A battery charger inside a closed PETG chassis loses 3.6 W for over two hours at a time. The plastic must stay under 70 °C in a 30 °C room, and the outside may not change. Please design the piece that spreads this heat into the chassis.

Datum: the inner corner where roof and front wall meet, at mid-width; y runs astern, z down.

- The roof is flat. The front wall is 34 mm high inside.
- The charger's board hangs under the roof with its back at z = 3.6, centred at y = 19.6.
- Its four bosses, 6 mm in diameter, stand at x = ±34, y = 7.6 and 31.6.
- A soft thermal pad, 60 x 30 x 3 and 2 W/m K, lies centred on the board's back. It should be squeezed by a tenth or more.
- The battery starts at y = 63, 6 mm below the roof.

30 a year.

PETG hardly conducts, so the heat has to be laid over a large area before it enters the plastic. An angle of aluminium 5052 does that: 60 mm along the roof and 32 mm down the front wall, 60 mm wide, some 55 cm² in contact.

The width leaves 1 mm to the bosses on either side. At 1 mm thick the sheet fills the gap above the board to 2.6 mm, which squeezes the 3 mm pad by 13%. The pad then costs 3.6 × 0.0026 / (2 × 0.06 × 0.03) = 2.6 K. In the sheet, half the heat over 30 mm drops 1.8 × 0.03 / (138 × 0.00006) = 6.5 K. Half the thickness would double that.

It is laser-cut and bent once. The outer bend radius of 2 mm keeps it off the sharp inner corner, so both legs lie flat and can be glued. The free corners are rounded by 2 mm. The largest drops come after the sheet: 3.6 × 0.003 / (0.2 × 0.0055) = 9.8 K through 3 mm of PETG, and at some 12 W/m² K 3.6 / (12 × 0.0055) = 54.5 K from there to the air. Through the contact area alone the plastic would reach 94 °C. At 70 °C that area passes only 3.6 × 40 / 64.3 = 2.2 W; the other 1.4 W must leave through the plastic round the sheet and the air inside, which is not proven. The final wall temperature has to be measured, over a full charge and before the chassis is released. If it reaches 70 °C, the charger's current must be lowered.

The part in FreeCAD (millimetres):

```python
"""Heat spreader. Hands the charger's heat to the chassis's roof and front wall; its inner faces lie on z = 0 and y = 0. Here z runs up, and the chassis's inner corner lies at y = -1, z = 1."""

import math

import FreeCAD as App
import Part
from FreeCAD import Vector

SPREADER_W, SPREADER_L, SPREADER_DROP = 60, 60, 32  # between the charger's bosses, and inside its bend along roof and front wall
SPREADER_T, SPREADER_BEND_R, SPREADER_CORNER = 1, 1, 2

t = SPREADER_T
r = SPREADER_BEND_R
x = -SPREADER_W / 2


def bend(radius):
    """Quarter arc about the bend's axis, from the front wall's leg to the roof's."""
    d = radius * math.sqrt(0.5)
    return Part.Arc(Vector(x, r - radius, -r), Vector(x, r - d, -r + d), Vector(x, r, -r + radius)).toShape()


section = Part.Wire([
    Part.makeLine(Vector(x, -t, -SPREADER_DROP), Vector(x, 0, -SPREADER_DROP)),
    Part.makeLine(Vector(x, 0, -SPREADER_DROP), Vector(x, 0, -r)),
    bend(r),
    Part.makeLine(Vector(x, r, 0), Vector(x, SPREADER_L, 0)),
    Part.makeLine(Vector(x, SPREADER_L, 0), Vector(x, SPREADER_L, t)),
    Part.makeLine(Vector(x, SPREADER_L, t), Vector(x, r, t)),
    bend(r + t),
    Part.makeLine(Vector(x, -t, -r), Vector(x, -t, -SPREADER_DROP)),
])
spreader = Part.Face(section).extrude(Vector(SPREADER_W, 0, 0))

corners = [
    e for e in spreader.Edges
    if abs(abs(e.CenterOfMass.x) - SPREADER_W / 2) < 0.01
    and (abs(e.CenterOfMass.y - SPREADER_L) < 0.01 or abs(e.CenterOfMass.z + SPREADER_DROP) < 0.01)
]
spreader = spreader.makeFillet(SPREADER_CORNER, corners)

result = spreader
Part.show(result)
```
